Design the tube that leads the arm's wiring through the middle of a hollow robot joint. It turns with the joint's output and also carries the output encoder's magnet ring.

Heights are from the output flange's outer face, positive into the joint:
- Flange bore 19 mm, from 0 to 6. Outside the face is a well 70 mm wide and 5 deep.
- Motor shaft round the tube, bore 20 mm, from 15 to 108, at up to 3,600 rpm. No contact is allowed.
- Magnet ring, bore 18 mm H7, standing at 108.5 and ending at 113. It slides on by hand from the far end.
- Plastic steady ring, bore 17.9 mm when fitted, from 115 to 119.1, where a rubber grommet begins.

Two power cores and a bus cable, each about 2.5 mm thick, pass through and twist by up to 175° either way. The tube goes in from the flange's side. Quantity is 900 a year.

Each piece that the tube fits into or carries has a slightly smaller bore than the last, so the tube steps down toward its far end and everything slides on from there. It is turned from drawn 6061 tube, which is light and needs little boring.

The main length is 18.96 mm across. That is a close bonded fit in the flange's 19 mm bore, and it leaves 0.52 mm a side inside the spinning shaft. A collar 22 mm across and 1.5 thick stops against the flange and sets the height of everything above it.

At 108.5 mm the diameter drops to 17.96, which makes the shoulder for the magnet ring. Past the ring it drops again to 17.8, which gives 0.1 mm of play in the steady ring. The end stops at 118.5, short of the grommet.

The bore is 16 mm, so the cores have room to twist. The thinnest wall is then 0.9 mm, at the steadied end, where there is little load. Both mouths are chamfered to spare the insulation.

The model, in FreeCAD:

```python
"""Large cable tube. The output flange's outer face, from which the brief measures, lies at z = -8."""

import FreeCAD as App
import Part
from FreeCAD import Vector

LEAD = 0.5  # lead-in chamfer
SLIP = 0.04  # play of a pilot, off the shaft
flange_z = -8
sleeve_z = 79
carrier_t = 6
brake_h = 14
tube_d, tube_bore = 19, 16
TUBE_COLLAR = 1.5
READER_T = 1
PLATE_T = 1.5
brake_z = sleeve_z + carrier_t
brake_top = brake_z + brake_h
shaft_top = brake_top + 1
track_z, track_top = shaft_top + LEAD, brake_top + 6
track_seat, tube_end = tube_d - 1, tube_d - 1.2
reader_z = brake_top + 8
plate_z = reader_z + READER_T
tube_top = plate_z + PLATE_T + 1

seat = track_seat - SLIP
collar_z = flange_z - TUBE_COLLAR

# (diameter, z), with the end chamfers drawn in
corners = [
    (tube_bore, collar_z + LEAD), (tube_bore + 2 * LEAD, collar_z),
    (tube_d + 3, collar_z), (tube_d + 3, flange_z),
    (tube_d - SLIP, flange_z), (tube_d - SLIP, track_z),
    (seat, track_z), (seat, track_top),
    (tube_end, track_top + LEAD),
    (tube_end, tube_top - 0.3), (tube_end - 2 * 0.3, tube_top),
    (tube_bore + 2 * 0.4, tube_top), (tube_bore, tube_top - 0.4),
]
points = [Vector(d / 2, 0, z) for d, z in corners]
half_section = Part.Face(Part.makePolygon(points + points[:1]))

result = half_section.revolve(Vector(0, 0, 0), Vector(0, 0, 1), 360)
Part.show(result)
```
